- Covers the left track of a cargo platform. People step on it, 1000 N, also on its front end.
- Datum: x outward from the hull's side, y back from the line where the front end turns down, z = 0 on top of the supports.
- Four arms, 20 mm wide and 175 mm long, at y = 150, 440, 730 and 1020. Each has M8 threads at x = 16 and 155. A fifth, 200 mm long and without threads, lies at y = 90; the ribs start from it.
- Three ribs carry the front end at x = 35, 120 and 202. They slope down 18 degrees from y = 0 and end at y = -78.
- The belt below runs out to x = 242. Its lugs pass at z = -55 and throw mud.
- Wet boots need grip. The shop has plain sheet, a turret punch and a folding press.
- 30 a year.

The arms and ribs carry the step, so the sheet only has to bridge the gaps between them. I use 2 mm S235. Beyond the arms' ends it would be floppy, so the outer edge is folded down into a 25 mm lip. The lip stiffens the edge and catches mud. At 255 mm overall its inside is 11 mm clear of the belt's edge, and its lower edge stays 32 mm above the lugs on the level part, and still clears them on the nose.

The level part is 1095 mm long. The nose, another 98 mm, folds down by 18 degrees to lie on its ribs. A continuous lip would block that fold, so it is relieved and mitred at the bend.

Eight 9 mm holes take the M8 bolts. For grip, the turret embosses crossed lentils 1.3 mm high before folding. Their middle lines keep 12 mm away from the bolts' centres, so that the heads sit flat, and stay clear of the folds.

The part in CadQuery (millimetres):

```python
"""Left fender. It is drawn as the right one and then mirrored, so the brief's x runs toward -X in the result."""

from math import cos, hypot, radians, sin
import cadquery as cq

CLEAR = {4: 4.5, 8: 9, 10: 11, 16: 17}  # clearance holes by thread
LENTIL_L, LENTIL_W, LENTIL_H, LENTIL_PITCH = 23, 4, 1.3, 48  # embossed in plain sheet instead of rolled
LENTIL_EDGE = 17
FENDER_W, FENDER_T, FENDER_BEND_Y, FENDER_REAR = 255, 2, 350, 1445
FENDER_NOSE, FENDER_DROOP, FENDER_LIP, FENDER_R = 98, 18, 25, 2
FENDER_RELIEF, FENDER_MITRE = 2, 4
FENDER_ARM_YS = (500, 790, 1080, 1370)
FENDER_BOLT_XS = (16, 155)


def polar(r, angle, about=(0, 0)):
    return about[0] + r * cos(radians(angle)), about[1] + r * sin(radians(angle))


def lentils(x0, x1, y0, y1, keep_off=(), edge=LENTIL_EDGE):
    """The crossed pattern, centred in a field, as (x, y, angle); keep_off lists (x, y, distance)."""
    step = LENTIL_PITCH / 2
    nx, ny = (int((b - a - 2 * edge) / step) + 1 for a, b in ((x0, x1), (y0, y1)))
    grid = [((x0 + x1) / 2 + (i - (nx - 1) / 2) * step, (y0 + y1) / 2 + (j - (ny - 1) / 2) * step, 45 if j % 2 else 135)
            for j in range(ny) for i in range(nx) if (i + j) % 2 == 0]

    def gap(x, y, angle, a, b):
        along = max(-LENTIL_L / 2, min(LENTIL_L / 2, (a - x) * cos(radians(angle)) + (b - y) * sin(radians(angle))))
        return hypot(*(p - q for p, q in zip(polar(along, angle, (x, y)), (a, b))))

    return [p for p in grid if all(gap(*p, a, b) > d for a, b, d in keep_off)]


def embossed(plain, thickness, places):
    """Raises a lentil at each place on the sheet's top, hollow from its underside."""
    lentil = (
        cq.Workplane("XY")
        .slot2D(LENTIL_L + 2 * LENTIL_H, LENTIL_W + 2 * LENTIL_H)
        .extrude(LENTIL_H, taper=45)
        .val()
    )
    raised = cq.Workplane("XY").newObject([lentil.moved(place * cq.Location((0, 0, thickness))) for place in places])
    hollows = cq.Workplane("XY").newObject([lentil.moved(place) for place in places])
    return plain.union(raised, clean=False).cut(hollows, clean=False)


FENDER_L = FENDER_REAR - FENDER_BEND_Y
FENDER_FLAT_W = FENDER_W - FENDER_R - FENDER_T
FENDER_HOLES = [(x, y - FENDER_BEND_Y) for x in FENDER_BOLT_XS for y in FENDER_ARM_YS]
FENDER_LENTILS = lentils(0, FENDER_FLAT_W - 6, 6, FENDER_L, [(*p, 12) for p in FENDER_HOLES])
NOSE_LENTILS = lentils(0, FENDER_FLAT_W - 6, -FENDER_NOSE, -6)
DROOP = (
    cq.Location((0, 0, -FENDER_R))
    * cq.Location((0, 0, 0), (1, 0, 0), FENDER_DROOP)
    * cq.Location((0, 0, FENDER_R))
)


def fender():
    r, t, w = FENDER_R, FENDER_T, FENDER_FLAT_W
    part = (
        cq.Workplane("XZ")
        .rect(w - FENDER_RELIEF, t, centered=False)
        .revolve(FENDER_DROOP, (0, -r), (1, -r))
    )
    for place, way, length in ((cq.Location(), 1, FENDER_L), (DROOP, -1, FENDER_NOSE)):
        panel = (
            cq.Workplane("XZ")
            .moveTo(0, 0)
            .lineTo(w, 0)
            .tangentArcPoint((w + r, -r), relative=False)
            .lineTo(w + r, t - FENDER_LIP)
            .lineTo(FENDER_W, t - FENDER_LIP)
            .lineTo(FENDER_W, -r)
            .tangentArcPoint((w, t), relative=False)
            .lineTo(0, t)
            .close()
            .extrude(-way * length)
        )
        # the lip is relieved and mitred, so that the nose can fold down
        relief = (
            cq.Workplane("YZ")
            .workplane(offset=w - FENDER_RELIEF)
            .polyline([(0, t), (0, t - FENDER_LIP), (way * FENDER_MITRE, t - FENDER_LIP), (way * FENDER_RELIEF, -r), (way * FENDER_RELIEF, t)])
            .close()
            .extrude(4 * t)
        )
        panel = panel.cut(relief)
        part = part.union(cq.Workplane(obj=panel.val().moved(place)))
    holes = cq.Workplane("XY").pushPoints(FENDER_HOLES).circle(CLEAR[8] / 2).extrude(2 * t, both=True)
    return part.cut(holes)


def fender_lentils(s):
    return [panel * cq.Location((s * x, y, 0), (0, 0, 1), a) for panel, pattern in ((cq.Location(), FENDER_LENTILS), (DROOP, NOSE_LENTILS)) for x, y, a in pattern]


result = embossed(fender().mirror("YZ"), FENDER_T, fender_lentils(-1))
```
